A stereo camera looks past each of the robot's picking arms and has to travel with its carriage. Design the bracket that holds it there.

Datum is the camera's centre, with x along its line of sight, tipped up 12 degrees. The camera weighs about 2.6 kg. It hangs beside the bracket on two M6 screws at x = -95 and -25 mm, with spacers 106 mm long; its own centre is 156 mm from the bracket's near face.

The carriage offers the flat outer face of an aluminium plate, in the bracket's plane. That plate ends 160 mm behind the datum, measured level, and its top edge is 18 mm below the datum. The bracket may lie on this face.

The carriage travels square to that face, and starts and stops hard: count three times the weight. Rain and twigs reach it. Yearly need: 60 pieces.

The carriage plate is aluminium, so a flat arm of 6061-T6 can be welded straight onto its face. It is laser-cut from 6 mm plate and needs no bend, since the 12 degree tilt comes from how it is laid on.

The arm is 207 mm long, and roughly its last 50 mm overlap the carriage plate for the weld. It is 48 mm high there and tapers to 32 mm at the free end, where less load is left to carry.

The camera hangs to one side and twists the arm. Three times its weight gives 77 N x 156 mm = 12 N m. At the rear screw hole about 35 mm of height remain, so the shear stress is 3 x 12,000 / (35 x 6²) = 29 MPa.

A hard start or stop pushes the camera square to the arm's face, and bends the arm across its 6 mm. At the carriage plate's edge that makes 77 N x 160 mm = 12.3 N m, and a stress of 6 x 12,300 / (48 x 6²) = 43 MPa. This is the higher load. The weld softens 6061-T6 there to a yield of about 105 MPa, still more than twice as much.

But each start and stop turns this load round, so the stress at the weld swings by 2 x 43 = 86 MPa, thousands of times a day. A welded aluminium lap bears a swing of only about 20 MPa for two million cycles. As drawn, the arm will crack there early. It must be cut from 15 mm plate: 6 x 12,300 / (48 x 15²) = 6.8 MPa, a swing of 14 MPa. The spacers must then shrink from 106 to 97 mm, which leaves the camera in its place and its screws as long as they are.

Two 6.6 mm holes take the M6 screws. All corners are rounded by 8 mm, so that twigs and cables don't catch.

CAD program (FreeCAD, mm):

```python
"""Camera arm. x and z count from the camera's centre; y = 0 is the face on the carriage plate, and the camera hangs 162 mm toward -y."""

import FreeCAD as App
import Part
from FreeCAD import Vector

CLEAR = {3: 3.4, 4: 4.5, 5: 5.5, 6: 6.6, 8: 9, 10: 11, 12: 13.5, 16: 17.5}  # ISO 273, medium

CAMERA_MOUNTS = [(-95, 0), (-25, 0)]


def poly(points):
    """A face at y = 0 through corners (x, z)."""
    corners = [Vector(x, 0, z) for x, z in points]
    return Part.Face(Part.makePolygon(corners + corners[:1]))


def drill(shape, d, spots, depth):
    holes = [Part.makeCylinder(d / 2, depth, Vector(x, 0, z), Vector(0, -1, 0)) for x, z in spots]
    return shape.cut(holes)


arm = poly([(-215, -32), (-150, -32), (-8, -16), (-8, 16), (-215, 16)]).extrude(Vector(0, -6, 0))
arm = arm.makeFillet(8, [e for e in arm.Edges if e.BoundBox.YLength > 5])
arm = drill(arm, CLEAR[6], CAMERA_MOUNTS, 6)

result = arm
Part.show(result)
```
